Design the piece that turns with a robot's swivel and strikes a post at 172° either way from straight ahead. All radii are from the swivel's axis.

It mounts under a steel reducer case of 128 mm radius. The case has two M10 screw holes at R 119, 11.25° each side of the front, and two reamed Ø10 holes, 14 deep, at R 115 and 22° each side. The two case screws there have low heads, 16 across and 6 high, and must still clamp the case. Below, a fixed deck lies 12 mm under the case; inside, a fixed hub reaches R 95.

The post stands at the rear. It is 14 mm wide along the direction of travel, spans R 134 to 152, and ends 1 mm under the case. Expect 14 kN at the post from the drive and 27 kN in a runaway, at about R 140. The post isn't rigid: in a runaway it slides straight on for up to 45 mm and folds a steel sleeve, which holds the force to those 27 kN.

A flat arc fits the 12 mm gap: 10 mm thick, from R 98 to R 132, with a tab out to R 145 that overlaps the post by 11 mm. The tab's flanks are angled to lie flat on the post at 172°, so the tab widens outward, from about 23 to 26 mm. In a runaway the post slides on, and the tab's outer corner does the pushing. That is 11 mm out from the root, and the flank's slant makes the lever 12.5 mm: 27 kN × 12.5 mm gives some 390 MPa. The plate must be 42CrMo4 quenched and tempered, which yields at about 750 MPa and carries that; annealed, it would be at its limit.

The screws shouldn't take the blow. A hardened dowel in a reamed hole does; with the twist it bears 30 kN / 78.5 mm² = 380 MPa in shear. The second dowel sits in a slot 0.02 mm wider than itself and 0.4 longer each way; it stops the dog from turning without fighting the first over hole spacing. Counterbores 5 mm deep leave the screw heads 1 mm clear of the deck.

The outline is laser cut, then drilled, reamed, slotted and blackened.

The part in build123d (millimetres):

```python
"""Stop dog. It is drawn upside down: z = 0 is the face that lies on the case, and z points down. The swivel's axis is x = y = 0, and y points straight ahead."""

import math
from typing import NamedTuple
from build123d import *

PITCHES = {3: 0.5, 4: 0.7, 5: 0.8, 6: 1, 8: 1.25, 10: 1.5, 12: 1.75, 16: 2}
TAP_DRILL = {3: 2.5, 4: 3.3, 5: 4.2, 6: 5, 8: 6.8, 10: 8.5, 12: 10.2}
CLEAR = {3: 3.4, 4: 4.5, 5: 5.5, 6: 6.6, 8: 9, 10: 11, 16: 17.5}
POINT = 0.5 / math.tan(math.radians(70))  # length of a 140 degree drill point, in diameters
PIN_SLIP, PIN_TRAVEL = 0.02, 0.4  # a dowel's slot is so much wider than the dowel, and so much longer each way


def facing(way, x=0, y=0, z=0):
    """A plane through a point that looks along an axis. Its u is y if it looks along x, and x otherwise."""
    normal = Vector(*[float(way[0] + "1") * (way[1] == name) for name in "XYZ"])
    return Plane((x, y, z), x_dir=(0, 1, 0) if way[1] == "X" else (1, 0, 0), z_dir=normal)


def top(z):
    return facing("+Z", z=z)


def ring(count, circle, start=0):
    """Spots on a bolt circle."""
    turns = [math.radians(start + 360 * k / count) for k in range(count)]
    return [(circle / 2 * math.cos(t), circle / 2 * math.sin(t)) for t in turns]


class Holes(NamedTuple):
    """Like holes in one face, whose normal points out of the piece."""
    face: Plane
    spots: list
    d: float
    depth: float
    kind: str = "plain"  # plain, tap or ream
    blind: bool = False
    sink: tuple = (0, 0)  # counterbore: diameter, depth
    cone: float = 0  # diameter of a 90 degree countersink

    @property
    def drill(self):
        return TAP_DRILL[self.d] if self.kind == "tap" else round(self.d, 1) - (0.2 if self.d < 13 else 0.25) if self.kind == "ream" else self.d

    @property
    def drilled(self):
        """Depth of the drill's full diameter."""
        return self.depth + self.blind * {"tap": 3 * PITCHES.get(self.d, 0), "ream": 1.5, "plain": 0}[self.kind]

    def from_behind(self):
        """The same through holes, seen from their other end, where they have no counterbore."""
        face = self.face.offset(-self.depth)
        return self._replace(face=Plane(face.origin, face.x_dir, -face.z_dir), spots=[(u, -v) for u, v in self.spots], sink=(0, 0))

    def seats(self):
        """Where the screws' heads bear."""
        return [self.face.location * Pos(u, v, -self.sink[1]) for u, v in self.spots]

    def threads(self):
        return [{"male": False, "d": self.d, "pitch": PITCHES[self.d], "from": [*self.face.from_local_coords((u, v, 0))],
                 "to": [*self.face.from_local_coords((u, v, -self.depth))]} for u, v in self.spots]


def cleared(face, spots, size, depth, sink=(0, 0), cone=0):
    return Holes(face, spots, CLEAR[size], depth, sink=sink, cone=cone)


def reamed(face, spots, d, depth, blind=True):
    return Holes(face, spots, d, depth, "ream", blind)


def drill(*patterns):
    """Cuts hole patterns into the part that is being built."""
    for holes in patterns:
        r, core, (sink, sunk) = holes.d / 2, holes.drill / 2, holes.sink
        mouth = [(sink / 2, 0), (sink / 2, -sunk), (r, -sunk)] if sink else [(holes.cone / 2, 0), (r, r - holes.cone / 2)] if holes.cone else [(r, 0)]
        foot = [(core, -holes.depth), (core, -holes.drilled)] if holes.blind and holes.kind != "plain" else []
        tool = turned([(0, 0), *mouth, (r, -holes.depth), *foot, (0, -holes.drilled - holes.blind * POINT * holes.drill)])
        add([tool.moved(holes.face.location * Pos(u, v)) for u, v in holes.spots], mode=Mode.SUBTRACT)


def outline(points, plane=Plane.XY, radius=0):
    """A polygon, with its corners rounded."""
    with BuildSketch(plane) as sketch:
        with BuildLine():
            Polyline(*points, close=True)
        make_face()
        if radius:
            fillet(sketch.vertices(), radius)
    return sketch.sketch.faces()[0]


def wrapped(circles, plane=Plane.XY):
    """What a taut string round circles (u, v, r) encloses; they are listed anticlockwise."""
    turns = [math.atan2(b[1] - a[1], b[0] - a[0]) - math.acos((a[2] - b[2]) / math.dist(a[:2], b[:2])) for a, b in zip(circles, circles[1:] + circles[:1])]
    rim = lambda c, t: (c[0] + c[2] * math.cos(t), c[1] + c[2] * math.sin(t))
    with BuildSketch(plane) as sketch:
        with BuildLine():
            for k, circle in enumerate(circles):
                on, off = turns[k - 1], turns[k]
                ThreePointArc(rim(circle, on), rim(circle, on + (off - on) % math.tau / 2), rim(circle, off))
                Line(rim(circle, off), rim(circles[(k + 1) % len(circles)], off))
        make_face()
    return sketch.sketch.faces()[0]


def slots(spots, width, travel, plane, along=(0, 1)):
    """Slots along a direction (u, v)."""
    du, dv = (travel * k for k in along)
    return [wrapped([(u - du, v - dv, width / 2), (u + du, v + dv, width / 2)], plane) for u, v in spots]


def pin_slots(floor, spots, d, along=(1, 0)):
    """Slots for dowels that another dowel or a spigot has placed: they fit across, and leave the distance free."""
    return slots(spots, d + PIN_SLIP, PIN_TRAVEL, floor, along)


def turned(profile, at=Plane.XY, radius=0):
    """The solid of a profile (r, z), revolved about the normal of a plane."""
    with BuildPart() as solid:
        revolve(outline(profile, Plane.XZ), Axis.Z)
        if radius:
            fillet(solid.edges().filter_by(GeomType.CIRCLE), radius)
    return solid.part.solid().moved(at.location)


BASE_H = 160
BOX_H = 153
STOP_Y = 143
TROUGH_W = 30.5
KEEPER_T = 8
KEEPER_SEAT = facing("+Z", y=STOP_Y, z=BOX_H - KEEPER_T)
TROUGH_FLOOR = KEEPER_SEAT.offset(-TROUGH_W)
R1_LOW = 172
R1_CASE = [(u, v) for u, v in ring(16, 238, 11.25) if v < 110]  # the case's screws; the two rear places have none
DOG_PINS = [ring(1, 230, 90 + side * 22)[0] for side in (1, -1)]
DOG_PIN = (10, 24, 14)


def plate(face, thick, *holes):
    """holes: (diameter, spots), or a face to cut out."""
    with BuildPart() as sheet:
        with BuildSketch():
            add(face)
            for hole in holes:
                if isinstance(hole, Face):
                    add(hole, mode=Mode.SUBTRACT)
                else:
                    with Locations(*hole[1]):
                        Circle(hole[0] / 2, mode=Mode.SUBTRACT)
        extrude(amount=thick)
    return sheet.part


SWIVEL_STOP, DOG_T, DOG_R, DOG_ARC, DOG_TAB = 172, 10, (98, 132), 28, 145
DOG_SPOTS = [(u, -v) for u, v in R1_CASE if v < -110]
DOG_HOLES = cleared(top(DOG_T), DOG_SPOTS, 10, DOG_T, sink=(17, DOG_T / 2)), reamed(top(DOG_T), DOG_PINS[:1], DOG_PIN[0], DOG_T, blind=False)
DOG_SLOT = pin_slots(top(-0.5), DOG_PINS[1:], DOG_PIN[0])[0]
HORN = [(36, BASE_H - TROUGH_FLOOR.origin.Z), (14, R1_LOW - 1 - TROUGH_FLOOR.origin.Z)]


def dog_blank():
    """The tab's flanks lie flat on the post (HORN: length and height of its foot, then of its tip) when they meet it."""
    flank = [Vector(-HORN[1][0] / 2, r).rotate(Axis.Z, SWIVEL_STOP - 180) for r in (DOG_R[1] - 10, DOG_TAB)]
    with BuildSketch() as dog:
        Circle(DOG_R[1])
        Circle(DOG_R[0], mode=Mode.SUBTRACT)
        add(outline([(0, 0), *[ring(1, 4 * DOG_R[1], 90 + side * DOG_ARC)[0] for side in (-1, 1)]]), mode=Mode.INTERSECT)
        add(outline([*[(p.X, p.Y) for p in flank], *[(-p.X, p.Y) for p in flank[::-1]]]))
        fillet(vertices().filter_by(lambda corner: abs(corner.X) > 1), 1.5)
    return plate(dog.face(), DOG_T)


with BuildPart() as dog:
    add(dog_blank())
    extrude(DOG_SLOT, DOG_T + 0.5, mode=Mode.SUBTRACT)
    drill(*DOG_HOLES)

result = dog.part
```
